This part joins seat, handle and axles of a toddler's ride-on, sat astride. Datum: rear axle centre; x forward, y up, in mm.

- Axles: 12 mm rods through (0, 0) and (372, 0). Spacers on them leave 30 mm between.
- Seat: flat underside at y = 139. M6 screws at x = 95 and 160 reach 37.5 below it.
- Handle post: its front face passes through (304.7, 283.1) and leans back 12 degrees. Down that face: at 37, an M6 x 70 bolt from the front, 20 of it in the post; at 71, an M6 bolt from behind, reaching 35 past the face; at 91 and 114, 12 mm dowels projecting 31. The post ends at 135.
- Loads: 490 N on the seat at x = 125, 50 off centre, and half as much again; 200 N fore, aft or down at (290, 280).
- Carton: 460 x 360 x 100.
- Indoor use; 30,000 a year.

Seat, post and two axles lie in one plane, so one board on edge can join them. Plywood suits the bent shape, since solid wood would have short grain in the legs or the neck. It is 30 mm thick to fill the gap between the spacers, and routed from both faces, then painted.

The underside is an arch that leaves 54 mm of depth midway between the axles. The neck is 50 mm deep, which the 70 mm bolt asks for. A ledge stops 0.5 mm short of the post's foot, so the dowels alone place the post.

Screws in a plywood edge would part the plies. Three blind 10.2 mm cross holes, 25 mm in from the edge, take barrel nuts instead.

The axle holes are 12.05 mm, a push fit. An off-centre rider, with the half added, rocks the rear rod with 37 Nm; over 30 mm of hole that presses 20 MPa at its edge, in the plane of the plies, where plywood bears about 50. Outer edges are rounded 2 mm.

CAD program (CadQuery, mm):

```python
"""Frame."""

from math import atan2, cos, degrees, radians, sin, tan
import cadquery as cq

WHEEL_R = 74
WHEELBASE = 372
AXLE_HOLE = 12.05
FRAME_T, FRAME_END_R, FRAME_EDGE = 30, 19, 2
TAIL_SLOPE, NOSE_R, ARCH_RISE = 78, 1000, 85
CROWN_Y, CROWN_BLEND = 60, 50
LEDGE_R, LEDGE_GAP = 7, 0.5  # under the post's foot, which the dowels place
NECK_TOP, NECK_DEPTH, NECK_R, NECK_TIP_R = 13, 50, 15, 4
NUT_SETBACK, BOLT_HOLE_DEPTH = 25, 40
SEAT_TOP = 228
SEAT_T = 15
SEAT_SCREWS_Y = (95, 160)
BAR_Z = 354
BAR_Y = 290
RAKE = 12
POST_FOOT = 135
POST_T = 30
POST_BOLT = 71
NECK_BOLT = 37  # from the front through the neck; it takes the pull on the bar
POST_DOWELS = (91, 114)
POST_DOWEL_HOLE = 20
POST_DOWEL_D = 12
POST_DOWEL_L = 50
GLUE_PLAY, GLUE_ROOM = 0.1, 1  # round a dowel, and past its end
NUT_PLAY = 0.2
FRAME_NUT_D = 10
FRAME_NUT_L = 20
M6_NUT_HOLE = 7
DRILL_POINT = 118
CROWN = SEAT_TOP - SEAT_T - WHEEL_R
FRAME_NUT_DEPTH = (FRAME_T + FRAME_NUT_L) / 2
NECK_DOWEL_HOLE = POST_DOWEL_L - POST_DOWEL_HOLE + 2 * GLUE_ROOM

INTO_NECK = cq.Vector(cos(radians(RAKE)), sin(radians(RAKE)))
DOWN_POST = cq.Vector(sin(radians(RAKE)), -cos(radians(RAKE)))


def by_post(below, ahead):
    """A point of the frame's outline, so far below the bar and ahead of the post's front face."""
    return cq.Vector(BAR_Y, BAR_Z - WHEEL_R) + INTO_NECK * (POST_T / 2 + ahead) + DOWN_POST * below


FRAME_BOLTS = [
    *[(cq.Vector(y, CROWN), cq.Vector(0, -1)) for y in SEAT_SCREWS_Y],
    (by_post(POST_BOLT, 0), INTO_NECK),
]
FRAME_NUTS = [mouth + way * NUT_SETBACK for mouth, way in FRAME_BOLTS]


def drilled(d, depth, mouth, way):
    """What a twist drill takes out from the mouth on."""
    point = d / 2 * tan(radians(90 - DRILL_POINT / 2))
    return (
        cq.Workplane(cq.Plane(origin=mouth, xDir=way, normal=(0, 0, 1)))
        .polyline([(0, 0), (depth + point, 0), (depth, d / 2), (0, d / 2)])
        .close()
        .revolve(360, (0, 0), (1, 0))
    )


def end_point(axle, angle):
    """A point of the round end about an axle."""
    return (axle + FRAME_END_R * cos(radians(angle)), FRAME_END_R * sin(radians(angle)))


def frame_blank():
    """x forward and y up from the rear axle."""
    reach = ARCH_RISE + FRAME_END_R
    foot = degrees(atan2(((WHEELBASE / 2) ** 2 - reach**2) / (2 * reach), WHEELBASE / 2))
    ledge, tip, brow = by_post(POST_FOOT + LEDGE_GAP, 0), by_post(NECK_TOP, 0), by_post(NECK_TOP, NECK_DEPTH)
    crown = cq.Vector(CROWN_Y, CROWN)
    ramp = cq.Vector(ledge.x - (ledge.y - CROWN) / tan(radians(RAKE)), CROWN)
    chin = brow + cq.Vector(1, -1 / tan(radians(RAKE))) * (WHEELBASE + FRAME_END_R - brow.x)
    blank = (
        cq.Workplane("XY", origin=(0, 0, -FRAME_T / 2))
        .moveTo(WHEELBASE + FRAME_END_R, 0)
        .threePointArc(end_point(WHEELBASE, 270 + foot / 2), end_point(WHEELBASE, 180 + foot))
        .threePointArc((WHEELBASE / 2, ARCH_RISE), end_point(0, -foot))
        .threePointArc(end_point(0, (450 + TAIL_SLOPE - foot) / 2), end_point(0, 90 + TAIL_SLOPE))
        .tangentArcPoint(crown, relative=False)
        .lineTo(ramp.x, ramp.y)
        .lineTo(ledge.x, ledge.y)
        .lineTo(tip.x, tip.y)
        .lineTo(brow.x, brow.y)
        .lineTo(chin.x, chin.y)
        .close()
        .extrude(FRAME_T)
    )
    for corner, r in (
        (crown, CROWN_BLEND),
        (ramp, CROWN_BLEND),
        (ledge, LEDGE_R),
        (tip, NECK_TIP_R),
        (brow, NECK_R),
        (chin, NOSE_R),
    ):
        blank = blank.edges("|Z").edges(cq.selectors.NearestToPointSelector(corner.toTuple())).fillet(r)
    return blank


frame = frame_blank().faces("|Z").edges().fillet(FRAME_EDGE)
frame = frame.cut(
    cq.Workplane("XY", origin=(0, 0, -FRAME_T / 2))
    .pushPoints([(0, 0), (WHEELBASE, 0)])
    .circle(AXLE_HOLE / 2)
    .extrude(FRAME_T)
)
frame = frame.cut(
    cq.Workplane("XY", origin=(0, 0, FRAME_T / 2))
    .pushPoints([(nut.x, nut.y) for nut in FRAME_NUTS])
    .circle((FRAME_NUT_D + NUT_PLAY) / 2)
    .extrude(-FRAME_NUT_DEPTH)
)
for mouth, way in FRAME_BOLTS:
    frame = frame.cut(drilled(M6_NUT_HOLE, BOLT_HOLE_DEPTH, mouth, way))
for below in POST_DOWELS:
    frame = frame.cut(drilled(POST_DOWEL_D + GLUE_PLAY, NECK_DOWEL_HOLE, by_post(below, 0), INTO_NECK))
frame = frame.cut(
    cq.Workplane(cq.Plane(origin=by_post(NECK_BOLT, 0), xDir=(0, 0, 1), normal=INTO_NECK))
    .circle(M6_NUT_HOLE / 2)
    .extrude(2 * NECK_DEPTH)
)

result = frame
```
